- Keeps a floor robot's roller in, and cables and rug fringes out. Owners remove it by hand to clear hair.
- Datum: roller axis at mid-length. X left, Y aft, Z up; floor at Z -19.
- Roller: 38 across over its blades and 40 over its free bristles, which end at X ±75.8; core and caps, at most 17 across, run on to X ±79.6. At X ±37.5 it is cut back to 23 across over a width of 5.2.
- Housing: a 2 mm flange, underside at Z -6. At X ±40.5 it has slots 13 wide at Y -26.75 to -22.9, and 24 wide at Y 30 to 38.2.
- Bottom cover's opening: X -89.2 to 90.4, Y -27.3 to 41.1.
- Rubber floor scraper, 158.6 long, bonded in: root 1.4 wide and 2.1 high at Y 20 to 21.5, seated at Z -16.
- The roller's right bearing block rests on this part: underside Z -5.5, X -86.8 to -79.9.
- The gear case's 21 mm spigot enters at the left, X 86 to 90.
- Floor drag up to 21 N aft; grit; 100,000 yearly.

It is a frame, 177.6 x 67, with a 159 mm wide mouth for the roller. Two bars, 2.5 mm wide, cross the mouth where the roller is cut back, so they can stand inside its sweep and hold fringes off.

Driving forward, the floor pushes the guard aft, which would draw hooks out of their slots. The two front hooks therefore reach 2.05 mm over the flange. Behind, two U-shaped latches, 22 mm wide, spring forward under a finger. The owner swings the rear down and unhooks the front.

PC-ABS suits both the stiff frame and the thin latches. The sole is 1.8 mm thick, but 1.3 between the two skids behind the mouth, and curves up at front and rear to ride over rugs. A ridge behind the mouth holds the scraper in a groove 1.5 wide and 2.2 deep. A small post carries the bearing block, and a round cut clears the spigot. Slides form the barbs of hooks and latches.

The part in CadQuery (millimetres):

```python
"""Roller guard. The axes point as in the brief, but the floor is at Z 0, and the brief's datum lies at X -7.5, Y 21, Z 19."""

import math
import cadquery as cq

SIDES = (1, -1)  # left, right
THIN = 1.6
DRAFT, DEEP_DRAFT, SHUT_DRAFT = 1, 0.6, 4  # the last is for faces on which the mould's halves pass each other
THIN_ROUND = THIN / 2
GUARD = (-96, 81.6, -5.6, 61.4)
ROLLER_AT = (21, 19)
ROLLER_X = -7.5
MOUTH, BAR_OFFSET, BAR_WIDTH, LATCH_OFFSET, LATCH_WIDTH = (-86, 73, 3), 37.5, 2.5, 40.5, 31
GUARD_TOE = 2.2
GUARD_SOLE = [(-7, 10), (2.5, 6), (20, 3.8, 60), (42.5, 4.2, 20), (63, 9)]
SCRAPER_Y, SCRAPER_SEAT, SCRAPER_ROOT = (33.6, 42.5), 3, (38.4, 41, 5.2)  # lip and heel; the level it lies against; where that begins, and the front and the top of its groove
FLANGE_LOW = 13
FLANGE_TOP = 15
CASE_SPIGOT = 21
SPIGOT_END = 78.5


def outline(corners):
    """A sketch through corners (u, v) or (u, v, radius)."""
    points = [(c[0], c[1]) for c in corners]
    sketch = cq.Sketch().polygon([*points, points[0]])
    for u, v, radius in [c for c in corners if len(c) > 2]:
        sketch = sketch.reset().vertices(cq.selectors.NearestToPointSelector((u, v, 0))).fillet(radius)
    return sketch.reset()


def profile(corners, start, end):
    """An outline in (y, z), extruded along X."""
    return cq.Workplane("YZ", origin=(start, 0, 0)).placeSketch(outline(corners)).extrude(end - start)


def block(u0, u1, v0, v1, start, end, radius=0, draft=DRAFT):
    """A rectangle extruded along Z from start, where it has its size, to end; it narrows by draft, or widens if it is negative."""
    width, depth = abs(u1 - u0), abs(v1 - v0)
    if draft < 0:  # drawn from its wide end
        grow = abs(end - start) * math.tan(math.radians(-draft))
        width, depth = width + 2 * grow, depth + 2 * grow
        radius = radius + grow if radius else 0
        start, end, draft = end, start, -draft
    sketch = cq.Sketch().rect(width, depth)
    if radius:
        sketch = sketch.vertices().fillet(radius).reset()
    plane = cq.Plane(origin=((u0 + u1) / 2, (v0 + v1) / 2, start), xDir=(1, 0, 0), normal=(0, 0, math.copysign(1, end - start)))
    return cq.Workplane(plane).placeSketch(sketch).extrude(abs(end - start), taper=draft)


def latch_places():
    return [ROLLER_X + side * LATCH_OFFSET for side in SIDES]


def guard_sole(lift):
    return [*[(c[0], c[1] + lift, *c[2:]) for c in GUARD_SOLE], (63, 30), (-7, 30)]


def latch_face(x, top):
    """A latch of the guard from behind; it narrows above the guard's rim."""
    lean = (top - FLANGE_LOW) * math.tan(math.radians(SHUT_DRAFT))
    return [(x - 11, 0), (x + 11, 0), (x + 11, FLANGE_LOW), (x + 11 - lean, top), (x - 11 + lean, top), (x - 11, FLANGE_LOW)]


x0, x1, y0, y1 = GUARD
wall, top = 1.8, FLANGE_LOW
(front, groove, groove_top), heel = SCRAPER_ROOT, SCRAPER_Y[1]


def notches(grow):
    left, right = [
        block(x - LATCH_WIDTH / 2 - grow, x + LATCH_WIDTH / 2 + grow, 52.6 - grow, 70 + grow, top + 1, 0, 1 + grow, -DEEP_DRAFT)
        for x in latch_places()
    ]
    return left.union(right)


hollow = (
    profile(guard_sole(wall), x0, x1)
    .intersect(block(x0 + THIN, x1 - THIN, y0 + THIN, y1 - THIN, top, 0, 5.4 - THIN))
    .cut(notches(1.3))
    .cut(block(x0, x1, -1.2, 0.2, top + 1, 0, draft=-DEEP_DRAFT))
    .cut(block(x0, x1, heel - 0.6, heel + 1.2, top + 1, 0, draft=-DEEP_DRAFT))
)
guard = profile(guard_sole(0), x0, x1).intersect(block(*GUARD, top, 0, 5.4)).cut(hollow)

# round the foot of every inner wall
for start, end, radius in ((y0 + 1, heel, THIN_ROUND), (heel, y1 - 1, 0.6)):
    guard = (
        guard.faces(cq.selectors.BoxSelector((x0 + 1, start, 0), (x1 - 1, end, top + 1), boundingbox=True))
        .filter(lambda f: abs(f.normalAt().z) < 0.1)
        .edges()
        .filter(lambda e: e.BoundingBox().zmax < top - 1)
        .fillet(radius)
    )

# the ridge that carries the scraper
guard = guard.union(
    profile([(front, SCRAPER_SEAT), (heel + 1.2, SCRAPER_SEAT), (47, 5.4), (heel, 5.4), (heel, 9), (front, 9)], MOUTH[0], MOUTH[1])
)

# the mouth, less its two bars
mouth = profile(
    [(MOUTH[2] + 0.1, 0), (front, 0), (front, SCRAPER_SEAT + 0.5), (heel - 0.65, 8.6), (heel - 0.65, 11), (MOUTH[2] - 0.1, 11)],
    MOUTH[0],
    MOUTH[1],
)
bars = (
    cq.Workplane("XY")
    .pushPoints([(ROLLER_X + side * BAR_OFFSET, 20) for side in SIDES])
    .rect(BAR_WIDTH, 80)
    .extrude(12)
)
guard = guard.cut(mouth.cut(bars))

guard = guard.cut(block(MOUTH[0], MOUTH[1], groove, heel, SCRAPER_SEAT, groove_top, draft=0))
guard = guard.cut(notches(0))
guard = guard.cut(profile([(47, 5.2), (47.2, 5.8), (63, 9.5), (63, 5.2)], MOUTH[0], MOUTH[1]))  # the field between the two skids

# two U-shaped latches at the back, two hooks at the front, and the rest of the bearing block
latch = [(51.4, 11), (51.6, 21.4, 3.5), (58.8, 21.4, 3.5), (58.85, 17.6), (60, FLANGE_TOP + 0.6), (60, FLANGE_TOP + 0.1), (59, FLANGE_TOP + 0.1), (59.1, 10), (60.6, 10), (60.6, 8.4), (57.9, 8.4), (57.6, 20.2, 2.3), (52.8, 20.2, 2.3), (52.6, 11)]
hook = [(y0 + 0.1, top - 0.5), (y0 + 0.1, FLANGE_TOP + 0.1), (y0 - GUARD_TOE, FLANGE_TOP + 0.1), (y0 - GUARD_TOE, FLANGE_TOP + 0.7), (y0 - GUARD_TOE + 1, FLANGE_TOP + 1.7), (y0 + 1.2, FLANGE_TOP + 1.7, 1), (y0 + 1.4, top - 0.5)]
for x in latch_places():
    face = cq.Workplane("XZ", origin=(0, 50, 0)).polyline(latch_face(x, 22)).close().extrude(-12)
    guard = guard.union(profile(latch, x - 11, x + 11).intersect(face))
    guard = guard.union(profile(hook, x - 6, x + 6))
    for side in SIDES:  # cheeks that shield the latch
        guard = guard.union(
            block(x + side * 13, x + side * (LATCH_WIDTH / 2 + 0.6), 56.5, y1 - 0.2, top, 8.8, draft=DEEP_DRAFT)
        )

# clears the gear case's spigot
guard = guard.cut(
    cq.Workplane("YZ", origin=(SPIGOT_END - 0.4, 0, 0))
    .center(*ROLLER_AT)
    .circle((CASE_SPIGOT + 0.5) / 2)
    .extrude(x1 - SPIGOT_END + 0.4)
)
guard = guard.union(block(x0 + 1, x0 + 7, ROLLER_AT[0] - 1, ROLLER_AT[0] + 1, top + 0.4, 5, draft=-DEEP_DRAFT))

result = guard
```
